- Carries heat from two chips on a circuit board into a cast metal housing, and presses the board against its rests.
- Origin midway between the chips. Chip A is 4 x 4, centred at y 2.6, 0.45 W. Chip B is 3 x 3, centred at y -2.6, 0.15 W. Both are centred at x 0, with their faces level.
- Facing them is a flat metal pedestal, 4.6 along x and 11.9 along y.
- Gap between chips and pedestal: 1.6 ± 0.1 mm.
- Chip A may run 20 K above the metal at most.
- Housing at 0 to 70 °C.
- Laid in by hand before the board goes in; no curing.
- One per module, 200,000 a year.

A gap that varies by 0.2 needs something soft, and curing is ruled out, so I use ceramic-filled silicone sheet with its own tack. It stays on the pedestal while the board is lowered.

At 2.0 thick it is squeezed by 15 to 25% over the whole range of the gap, 20% at the middle. That keeps contact and pushes the board onto its rests.

One piece of 4 x 9.4 serves both chips, missing only slivers at chip A's outer corners, and fits on the pedestal. Heat from chip A crosses 1.6 mm over 16 mm²: at 3 W/mK, 0.45 x 0.0016 / (3 x 0.000016) is 15 K, inside the 20 allowed.

The outline is a plain rectangle with 0.5 corners, which a steel-rule die cuts from sheet.

The part in CadQuery (millimetres):

```python
"""Thermal pad."""

import cadquery as cq

GAP_PAD = (4, 9.4, 2)


def make_pad(length, width, thickness):
    return cq.Workplane("XY").box(length, width, thickness, centered=(True, True, False)).edges("|Z").fillet(0.5)


result = make_pad(*GAP_PAD)
```
